Between the two front legs of a 93 kg spraying drone, a tie must stop the feet from spreading when it lands hard. The legs are 25 mm tubes, leaning 8.5° outward toward the ground, with centre lines at x ±194 where the tie meets them; clamps on the legs offer split seats of 22.4 mm bore that reach in to about x ±134, each with a 3.5 mm screw crossing the seat at x ±146. Expect 600 N along the tie in either direction, daily washing after contact with fertiliser, and 40,000 pieces a year.

A straight tie with a round seat at each end needs nothing more than tube. It is sawn from 22 x 1.5 mm 6061-T6, a stock section, and drilled twice, so it needs no tool of its own.

Load hardly troubles it. At the drilled section 600 N over 85 mm² is 7 MPa, and its buckling load is about 18 kN, by Johnson's formula for short struts with pinned ends and a yield strength of 240 MPa. What counts is the hole: one 3.5 mm screw bearing on two 1.5 mm walls sees 57 MPa, which the alloy carries even if the clamp's friction is ignored.

The bar is 354 mm long. Its ends stop at x ±177, clear of the leaning leg tubes, yet about 43 mm lies in each clamp. The 4 mm holes go through both walls at x ±146 and leave the screws some play for the legs' tolerance.

Powder coating, 0.06 mm thick, covers the outside and still leaves room in the 22.4 mm seats. Powder hardly gets past the ends of the 19 mm bore, so the conversion coat beneath it must be dipped, not sprayed, to protect the inside from fertiliser.

The model, in CadQuery:

```python
"""Front crossbar."""

import math
import cadquery as cq

FOOT_X = 231
SKID_Z = 21
HOOP_LEAN = 8.5
CROSSBAR_D, CROSSBAR_WALL, CROSSBAR_Z, CROSSBAR_SHORT = 22, 1.5, 269, 17
TEE_PIN = 48


def tan(degrees):
    return math.tan(math.radians(degrees))


tee_x = FOOT_X - (CROSSBAR_Z - SKID_Z) * tan(HOOP_LEAN)
crossbar_half = round(tee_x - CROSSBAR_SHORT)

bar = (
    cq.Workplane("YZ")
    .circle(CROSSBAR_D / 2)
    .circle(CROSSBAR_D / 2 - CROSSBAR_WALL)
    .extrude(crossbar_half, both=True)
)

crossbar_holes = (
    cq.Workplane("XZ")
    .pushPoints([(side * (tee_x - TEE_PIN), 0) for side in (1, -1)])
    .circle(4 / 2)
    .extrude(CROSSBAR_D / 2 + 1, both=True)
)

result = bar.cut(crossbar_holes)
```
